Upper half of a floating drone's hull, with four arms on the diagonals. Distances run from the centre, heights from this part's lower edge.

- Lower half: its tongue passes 87 mm out between the arms and rounds the arm ends at 25.5 mm radius, 225 mm out. A seal 1.6 mm inside it presses up at height 5.
- Screws from below, in each arm: 112 mm out and 20 to either side (height 5.5), 198 (9.5), 225 (11.5). Between arms: 74.2 (17.5).
- Motors: 225 mm out, height 26; 12 mm pilot, M3 holes on 19 and 25 mm circles; 15 N each. Their screws come from inside, through an aluminium plate, 35 mm across and 2 mm thick, that lies against the pod's top; a bonded washer sits under each head. Lead grommet: 10.6 x 6 mm, 187 out.
- Hatch: 140 mm octagon landing at height 40.5; gasket octagon 118 mm across the axes, 132 across the diagonals, seat at 35.5; M3 screws 65 out between arms, up to 70 N each; 3 mm locating peg 9.5 left, 65.5 forward.
- Passes a 132 x 48 x 42 mm battery, tilted.
- IP67, sea water; 3,000 a year.

The shell has to carry motors and hatch without letting a screw open a path for water. It is injection moulded in ABS with 2.2 mm walls, drawn straight off its core.

- The lower screws enter blind bosses of 8.4 mm, so none breaks through the skin. Thin webs tie some of them to the walls.
- The pod tops are 3 mm thick under the motors. Their screws must pass through, so each hole has a 5.4 mm recess inside for an O-ring. The plate presses the ring, which seals between plate and shell; water that runs along the thread is stopped by the washer under the head.
- The hatch's inserts sit in closed holes outside the gasket.
- The opening is 124 mm along the battery and 110 mm on the axes, enough for the pack to enter nose first.
- A groove 5 mm wide and 4.6 mm deep receives the gasket. Water left in it stays there when the hatch is lifted.
- The edge band overlaps the lower half's tongue and has a lead-in, which guides the shells together.

The part in build123d (millimetres):

```python
"""Upper shell. Its lower edge lies at z = 105.5, and the nose points to -y; in an arm's own frame x runs outward along it."""

import math
from bisect import bisect
from functools import cache
from itertools import accumulate
from build123d import *

ARM_ANGLES = (-135, -45, 45, 135)  # front right, front left, rear left, rear right
ARM = 225
DRAFT = 0.7
POD_R, WAIST, WAIST_R, TAPER, NECK_R = 27, 88.5, 140, 3.7, 8
WALL = 2.2
Z_SEAM, Z_BAND, Z_POD, Z_RIM = 105.5, 112.7, 131.5, 147.5
DECK_IN = 1.6
DECK = [(0, 160, 1.5), (50, 154, 1.8), (73, 146.5, 2), (95, 139, 2.2), (125, 132, 2.4), (160, 128, 2.6), (185, 127, 2.8), (205, 130, 3.4), (225, 130.8, 4.5)]
POD_TOP_R, POD_EDGE, POD_PLATE, POD_BLEND = 23.8, 4.5, 3, 6
DIMPLE_AT, DIMPLE_D, DIMPLE_Z = 95, 4.6, 136.5
Z_REBATE = 110.5
BAND_WALL = 1.4
BAND_LEAD_IN = 0.4
HULL_SCREWS = [(52.5, 52.5, 123, 18), (112, 20, 111, 13), (112, -20, 111, 13), (198, 0, 115, 11), (ARM, 0, 117, 11.4)]  # in each arm: x, y, height where the bosses meet, depth to which the upper one is cored
WELL_D = 9.2
HULL_BOSS = 8.4
PILOT_DEEP = 8
HULL_WEBS, WEB_T, WEB_DRAFT, WEB_SET_BACK, Z_WEB = [(0, 45, 14), (1, 73, 12), (3, 90, 18)], 1, 0.55, 0.5, 112
RING_SEAT = 5.4
RING_GAP = 0.8
PILOT_29 = 2.3
CLEAR_3 = 3.4
INSERT_D = 4
INSERT_HOLE = 6.5
INSERT_BOSS = 7.6
RIM = (73, 73, 28)
RECESS = (70.4, 70.4, 25.4)
OPENING, HATCH_RIB = (55, 62, 11), (59, 66, 15)
GROOVE_W, Z_COAMING, SEAT_WALL, OPENING_BEVEL = 5, 145.6, 2, 1.2  # the hatch lies on a land; what water stands round the gasket stays in its groove when the hatch is lifted
KEY_AT, KEY_D, KEY_L, KEY_PLAY = (9.5, -65.5), 3, 3.5, 0.4  # a peg under the hatch's front; turned any other way it misses its pocket
Z_RIM_FOOT = 142
Z_SEAT = 141
Z_HATCH = 146
Z_TOWER = 205.5
THUMB_AT = 65
BASE_PILOT = 12
BASE_PILOT_H = 0.8
MOTOR_HOLES = [(9.5, 45), (12.5, 135), (9.5, 225), (12.5, 315)]  # M3 on 19 and 25 mm spacings: radius, angle
LEAD_AT = 187
Z_GROMMET = 126
GROMMET_HOLE = (10.6, 6)
GROMMET_FLANGE = (12.2, 7.6)
GROMMET_WALL = 2.8


def sin(angle):
    return math.sin(math.radians(angle))


def cos(angle):
    return math.cos(math.radians(angle))


def polar(radius, angle):
    return radius * cos(angle), radius * sin(angle)


def spot(place, *point):
    return tuple((place * Pos(*point)).position)


SLOPE = sin(DRAFT) / cos(DRAFT)
ARMS = [Rot(0, 0, a) for a in ARM_ANGLES]
BAY = ARMS[2]  # the battery lies along this diagonal
MOUNTS = [polar(*hole) for hole in MOTOR_HOLES]


def profile(*points):
    """A half section in the XZ plane, from (radius, height) points."""
    return Face(Wire.make_polygon([(r, 0, z) for r, z in points]))


def post(d, at, start, end):
    """A round boss or core pin of diameter d at height start, which widens with the draft toward end."""
    way = Plane((*at[:2], start), z_dir=(0, 0, math.copysign(1, end - start)))
    return Solid.make_cone(d / 2, d / 2 + abs(end - start) * SLOPE, abs(end - start), way)


def pin(d, at, start, end):
    return Solid.make_cylinder(d / 2, abs(end - start), Plane((*at[:2], min(start, end))))


def stack(*levels):
    """A body through (outline, height) levels, straight from each to the next."""
    return Solid.make_loft([face.outer_wire().moved(Pos(0, 0, z)) for face, z in levels], ruled=True)


def octagon(size, grow=0):
    axis, diagonal, radius = (v + grow for v in size)
    short = diagonal / cos(45) - axis
    with BuildSketch() as shape:
        Polygon(*[spot(Rot(0, 0, a), axis, y)[:2] for a in range(0, 360, 90) for y in (-short, short)], align=None)
        fillet(shape.vertices(), radius)
    return shape.face()


def stadium(size, at=(0, 0), grow=0, angle=0):
    with BuildSketch() as shape:
        with Locations(at):
            SlotOverall(size[0] + 2 * grow, size[1] + 2 * grow, rotation=angle)
    return shape.face()


def toward(angle):
    return Vector(-sin(angle), -cos(angle))


def flank(inset, pod_r):
    """One side of an arm in plan: the centres of the waist's arc and of the neck's, and the angle at which the neck meets the pod."""
    waist = Vector(1, 1) * (WAIST + WAIST_R) * cos(45)
    along, inward = toward(TAPER - 90), toward(TAPER)
    start = waist + inward * (WAIST_R - NECK_R) - Vector(ARM, 0)
    neck = start - along * (start.dot(along) + math.sqrt((pod_r + inset + NECK_R) ** 2 - start.dot(inward) ** 2))
    return waist, neck + Vector(ARM, 0), math.degrees(math.atan2(neck.X, neck.Y))


def outline(inset):
    """The hull in plan, in an arm's frame, so far inside the seam band."""
    waist, neck, end = flank(inset, POD_R - inset)
    a, b, c = (waist + toward(t) * (WAIST_R + inset) for t in (90 - TAPER, 45, TAPER))
    d, e, f = (neck + toward(t) * (NECK_R + inset) for t in (TAPER, (TAPER + end) / 2, end))
    side = [Edge.make_line(c, d), Edge.make_three_point_arc(d, e, f)]
    pod = Edge.make_three_point_arc(f, (ARM + POD_R - inset, 0), (f.X, -f.Y))
    edges = [Edge.make_three_point_arc(a, b, c), *side, pod, *(k.mirror(Plane.XZ) for k in side)]
    return Face(Wire([k.moved(Rot(0, 0, turn)) for turn in range(0, 360, 90) for k in edges]))


def smooth(rows, x, column):
    """The value at x on a smooth curve through the rows."""
    k = min(max(bisect([r[0] for r in rows], x) - 1, 0), len(rows) - 2)
    a, b = rows[k], rows[k + 1]
    near = [(rows[max(i - 1, 0)], rows[min(i + 1, len(rows) - 1)]) for i in (k, k + 1)]
    p, q = ((v[column] - u[column]) / (v[0] - u[0]) * (b[0] - a[0]) for u, v in near)
    t = min((x - a[0]) / (b[0] - a[0]), 1)
    return (1 + 2 * t) * (1 - t) ** 2 * a[column] + t * (1 - t) ** 2 * p + t * t * (3 - 2 * t) * b[column] + t * t * (t - 1) * q


def rib(foot, way, rows, z0, flat):
    """Points of the skin from foot, square to the outline, to the arm's crest or to the flat round the centre."""
    span = -foot.Y / way.Y
    full, fine = smooth(rows, foot.X + span * way.X, 2), []
    lean = 0.6 / full ** 1.6
    for k in range(121):
        run = span * (k / 120) ** 2
        p = foot + way * run
        far = sum(max(p.X * cos(a) + p.Y * sin(a), 0) ** 16 for a in (-45, 0, 45, 90)) ** (1 / 16)  # an octagon with round corners
        left = sum(max(d, 1e-6) ** -2 for d in (far - flat, p.X, p.Y)) ** -0.5
        rise = (math.sqrt(lean ** 2 + 1 - (left / (left + run)) ** full) - lean) / (math.hypot(lean, 1) - lean)
        fine.append(p + Vector(0, 0, z0 + (smooth(rows, far, 1) - z0) * rise))
    run = [0, *accumulate((b - a).length for a, b in zip(fine, fine[1:]))]
    spots = [(bisect(run, s := run[-1] * k / 16) - 1, s) for k in range(1, 16)]
    return [fine[0], *(fine[i] + (fine[i + 1] - fine[i]) * ((s - run[i]) / (run[i + 1] - run[i])) for i, s in spots), fine[-1]]


def skin(rows, z0, inset, flat, wall=0):
    """One arm of a shell, from the centre out, as a solid that stands on z0, lofted through ribs; with wall, the room inside it."""
    waist, neck, end = flank(inset, POD_R - inset - 0.8)
    stations = [(waist, WAIST_R, 45 + (TAPER - 45) * k / 12) for k in range(12)]
    stations += [(waist + toward(TAPER) * (WAIST_R - NECK_R) * (1 - k / 6) + (neck - waist) * (k / 6), NECK_R, TAPER) for k in range(6)]
    stations += [(neck, NECK_R, TAPER + (end - TAPER) * k / 4) for k in range(5)]
    ribs = [rib(centre + toward(a) * (r + inset), toward(a), rows, z0, flat) for centre, r, a in stations]
    if wall:
        before = [[Vector(p.Y, p.X, p.Z) for p in ribs[1]], *ribs[:-2], [p - toward(end - 90) for p in ribs[-1]]]
        after = [*ribs[1:], [p + toward(end - 90) for p in ribs[-1]]]
        inward, inner = math.copysign(wall, rows[0][1] - z0), []
        for row, a, b, station in zip(ribs, before, after, stations):
            across = [q - p for p, q in zip(row, row[2:])] + [Vector(0, -1, 0)]
            inner.append([row[0] + toward(station[2]) * wall] + [p + (q - o).cross(v).normalized() * inward for p, o, q, v in zip(row[1:], a[1:], b[1:], across)])
        ribs = inner
    curves = [Edge.make_spline(row, parameters=list(range(len(row)))) for row in ribs]
    patch = Shell.make_loft([Wire([c]) for c in curves]).face()
    faces = [patch]
    for row, curve in ((ribs[0], curves[0]), (ribs[-1], curves[-1])):
        heel = Vector(row[-1].X, 0, z0)
        faces.append(Face(Wire([curve, Edge.make_line(row[-1], heel), Edge.make_line(heel, row[0])])))
    faces += [f.mirror(Plane.XZ) for f in faces]
    floor = Face(Wire([e for f in faces for e in f.edges() if abs(e.center().Z - z0) < 1e-3]))
    return Solid(Shell([*faces, floor])).fix()


def quarter(*solids):
    """What of these belongs to one arm."""
    sector = Solid.extrude(Face(Wire.make_polygon([(0, 0), (2 * ARM, -2 * ARM), (2 * ARM, 2 * ARM)])), (0, 0, ARM))
    return [part for s in solids for part in (s & sector).solids()]


def whole(part):
    """Four arms from one, joined at the waists."""
    joint = lambda f: f.geom_type == GeomType.PLANE and all(abs(v.X - abs(v.Y)) < 1e-3 for v in f.vertices()) and abs(f.normal_at().Z) < 1e-3
    open_arm = Compound([f for f in part.faces() if not joint(f)])
    return Solid(Shell([f for a in ARM_ANGLES for f in open_arm.rotate(Axis.Z, a, transform=True).faces()])).clean()


def pod_top(wall, top):
    with BuildPart() as pod:
        revolve(profile((0, Z_REBATE - 1), (POD_R - DECK_IN - wall, Z_REBATE - 1), (POD_TOP_R - wall, top), (0, top)), Axis.Z)
        fillet(pod.edges().group_by(Axis.Z)[-1], POD_EDGE - wall)
    return pod.part.moved(Pos(ARM, 0))


def pod_creases(body):
    """The edges along which an arm runs into its pod."""
    return [e for e in body.edges().filter_by(GeomType.BSPLINE) if e.bounding_box().min.X > ARM - POD_R - NECK_R and abs((e @ 0.5).Y) > 0.01]


def screw_sites():
    """The hull screws of one arm, with the one in the waist on each side."""
    x, y, *rest = HULL_SCREWS[0]
    return [*HULL_SCREWS, (x, -y, *rest)]


def web(at, angle, length, start, end):
    """A thin wall from a boss outward, whose edge lies at height start and which thickens toward end."""
    edge, root = WEB_T / 2, WEB_T / 2 + abs(end - start) * sin(WEB_DRAFT)
    section = Face(Wire.make_polygon([(0, -edge, start), (0, edge, start), (0, root, end), (0, -root, end)]))
    return Solid.extrude(section, (length, 0, 0)).moved(Pos(*at[:2]) * Rot(0, 0, angle))


def hull_webs(start, end):
    """On both sides of one arm"""
    return [web((HULL_SCREWS[k][0], side * HULL_SCREWS[k][1]), side * angle, length, start, end) for k, angle, length in HULL_WEBS for side in (1, -1)]


def upper_webs():
    """They are stepped round the lower shell's bosses"""
    with BuildPart() as webs:
        add(hull_webs(Z_WEB, Z_RIM))
        add([post(WELL_D + 2 * WEB_SET_BACK, s, s[2] + WEB_SET_BACK, Z_SEAM) for s in screw_sites()], mode=Mode.SUBTRACT)
    return webs.part


def arm_thumbs():
    return [polar(THUMB_AT, a) for a in (-45, 45)]


@cache
def upper_body():
    """One arm of the upper shell as it looks from outside."""
    with BuildPart() as body:
        add(skin(DECK, Z_REBATE - 0.5, DECK_IN, RIM[0]))
        add(pod_top(0, Z_POD))
        fillet(pod_creases(body), POD_BLEND)
        add(quarter(stack((outline(0), Z_SEAM), (outline(0.12), Z_BAND - 0.8), (outline(0.8), Z_BAND)),
                    stack((octagon(RIM, 0.5), Z_RIM_FOOT), (octagon(RIM), Z_RIM - 0.7), (octagon(RIM, -0.9), Z_RIM + 0.3))))
        split(bisect_by=Plane.XY.offset(Z_RIM), keep=Keep.BOTTOM)
        add(stack((octagon(RECESS), Z_HATCH), (octagon(RECESS, 0.15), Z_RIM + 1)), mode=Mode.SUBTRACT)
        add(stack((octagon(HATCH_RIB, GROOVE_W / 2 - 0.1), Z_SEAT), (octagon(HATCH_RIB, GROOVE_W / 2), Z_HATCH)).moved(BAY), mode=Mode.SUBTRACT)
        add(quarter(stack((octagon(HATCH_RIB, 0.1 - GROOVE_W / 2), Z_SEAT), (octagon(HATCH_RIB, -GROOVE_W / 2), Z_COAMING)).moved(BAY)))
        sunk = [pin(INSERT_D, at, Z_HATCH, Z_HATCH - INSERT_HOLE) for at in arm_thumbs()]
        sunk += [post(DIMPLE_D, (DIMPLE_AT, 0), DIMPLE_Z, Z_RIM), pin(BASE_PILOT + 0.2, (ARM, 0), Z_POD - BASE_PILOT_H - 0.1, Z_POD)]
        sunk += [stack(*[(stadium(GROMMET_FLANGE, (LEAD_AT, 0), g, 90), Z_GROMMET + h) for g, h in ((0.1, 0), (0.3, 4))])]
        add(sunk, mode=Mode.SUBTRACT)
    return body.part


@cache
def upper_room():
    """The inside of one arm of the upper shell"""
    under = Z_POD - POD_PLATE
    with BuildPart() as room:
        add(skin(DECK, Z_REBATE - 0.5, DECK_IN, RIM[0], WALL))
        add(pod_top(WALL, under))
        add(quarter(stack((outline(BAND_WALL - BAND_LEAD_IN), Z_SEAM), (outline(BAND_WALL - 0.07), Z_SEAM + 2 * BAND_LEAD_IN), (outline(BAND_WALL), Z_REBATE))))
        add(stack((octagon(RECESS, 5), Z_HATCH - WALL), (octagon(RECESS, 5), Z_TOWER)).moved(BAY), mode=Mode.SUBTRACT)
        add(stack(*[(octagon(HATCH_RIB, GROOVE_W / 2 + SEAT_WALL + g), z) for g, z in ((-0.2, Z_SEAT - SEAT_WALL), (0, Z_HATCH))]).moved(BAY), mode=Mode.SUBTRACT)
        bosses = [post(INSERT_BOSS, at, Z_HATCH - INSERT_HOLE - 1.6, Z_RIM) for at in arm_thumbs()]
        bosses += [post(HULL_BOSS, s, s[2], Z_RIM) for s in screw_sites()] + [post(DIMPLE_D + 4, (DIMPLE_AT, 0), DIMPLE_Z - 2, Z_RIM)]
        bosses += [stack(*[(stadium(GROMMET_FLANGE, (LEAD_AT, 0), g, 90), Z_GROMMET + h) for g, h in ((1.2, -GROMMET_WALL), (1.4, 5))])]
        add(bosses, mode=Mode.SUBTRACT)
        add(upper_webs(), mode=Mode.SUBTRACT)
        holes = quarter(*[pin(PILOT_29, s, s[2], s[2] + PILOT_DEEP) for s in screw_sites()], *[post(PILOT_29 - 0.4, s, s[2] + s[3], s[2] + PILOT_DEEP) for s in screw_sites()])
        holes += quarter(stack((octagon(OPENING, OPENING_BEVEL), Z_SEAT - SEAT_WALL), (octagon(OPENING, 0.1), Z_SEAT - SEAT_WALL + OPENING_BEVEL), (octagon(OPENING), Z_COAMING)).moved(BAY))
        holes += [pin(d, (ARM + x, y), under, top) for x, y in MOUNTS for d, top in ((CLEAR_3, Z_POD), (RING_SEAT, under + RING_GAP))]
        add([*holes, stack(*[(stadium(GROMMET_HOLE, (LEAD_AT, 0), 0, 90), Z_GROMMET + h) for h in (-GROMMET_WALL, 0)])])
    return room.part


def key_boss():
    return post(KEY_D + 4, KEY_AT, Z_HATCH - KEY_L - KEY_PLAY - SEAT_WALL, Z_HATCH - 1)


def key_pocket():
    return post(KEY_D + 2 * KEY_PLAY, KEY_AT, Z_HATCH - KEY_L - KEY_PLAY, Z_HATCH)


@cache
def make_upper_shell():
    with BuildPart() as arm:
        add(upper_body())
        add(upper_room(), mode=Mode.SUBTRACT)
    with BuildPart() as shell:
        add(whole(arm.part))
        add(key_boss())
        add(key_pocket(), mode=Mode.SUBTRACT)
    return shell.part


result = make_upper_shell()
```
